When a tool changer's arm reaches the end of its way in, a rod must meet a fixed steel face and lift the yoke that unlocks the grips, against 40 N from two springs. With the arm in, that face lies 186.5 mm behind the arm's back, and the rear of the yoke, 6 mm thick with an 8 mm reamed hole, must then stand 7 mm behind the arm's back; the rod's axis is 32 mm from that of the 50 mm chromed arm shaft, and beside the yoke it passes a 10.2 mm hole in a collar. The fixed face is a ring from 57 to 68 mm diameter, on which the rod's tip slides while the arm swings by 90° before and after each change, in coolant mist; 50 rods are needed a year.

Two distances set the length: 186.5 - 7 = 179.5 mm from the yoke to the tip. A shorter rod would leave the yoke short of its place.

The tip rubs on steel at every change, with nothing but mist on it, so I make the rod of phosphor bronze. Drawn bar of 10 mm already fits the collar's hole with 0.2 mm of play, and only the two ends are turned.

At 10 mm the rod passes the chromed shaft with 2 mm to spare. If I assume a friction of 0.2, the sliding tip is dragged sideways with 8 N. The collar's hole has too much play to support the rod, so it bends most in its spigot, with 8 N × 179.5 mm / 51 mm³ = 28 MPa, which is little for this bronze.

The tip has a 1 mm chamfer, so no sharp rim scrapes on the ring. At the other end a spigot of 8.04 mm, 6 mm long, is pressed into the yoke. The shoulder behind it takes the springs' 40 N, so the press fit only has to hold the rod in place and keep it straight against the drag at its tip, 8 N × 179.5 mm = 1.4 N m.

CAD program (CadQuery, mm):

```python
"""Lock rod. Z = 0 is its shoulder, which lies on the rear of the yoke; +Z points to the arm, and the tip is at the -Z end."""

import cadquery as cq

REACH = 420  # arm shaft to each holder
SPIGOT_PRESS = 0.04
POT_CIRCLE = 473
MOUTH_Y = -620
POT_GAUGE = 8
CRANK = 50  # the hinge lies this far inside the pot's axis, the roller this far behind the hinge
ROLLER_AT = -REACH - MOUTH_Y
HINGE_AT = ROLLER_AT - CRANK
PIVOT_X = POT_CIRCLE - CRANK
ARM_X = 684
CLAW_FROM = 9.5  # gauge line to the arm's back, which passes 1.5 before the pot's mouth and the spindle's keys
GAUGE_X = ARM_X - CLAW_FROM  # gauge line of both holders, whose V grooves lie on the claws' ribs
CHANGE_X = PIVOT_X + HINGE_AT - POT_GAUGE  # gauge line of the tilted pot, and of the spindle at a change
ARM_IN = CHANGE_X - GAUGE_X
GUIDE_X = 358
GUIDE_T = 30
LOCK_STROKE = 5
LOCK_ROOM = 6
YOKE_T = 6
ROD_D = 10
ROD_SPIGOT = 8
YOKE_AT = -LOCK_ROOM - YOKE_T
ROD_L = ARM_X + ARM_IN + YOKE_AT + LOCK_STROKE - GUIDE_X - GUIDE_T


rod = (
    cq.Workplane("XY")
    .circle(ROD_D / 2)
    .extrude(-ROD_L)
    .faces("<Z")
    .edges()
    .chamfer(1)
    .faces(">Z")
    .workplane()
    .circle((ROD_SPIGOT + SPIGOT_PRESS) / 2)
    .extrude(YOKE_T)
    .faces(">Z")
    .edges()
    .chamfer(0.5)
)

result = rod
```
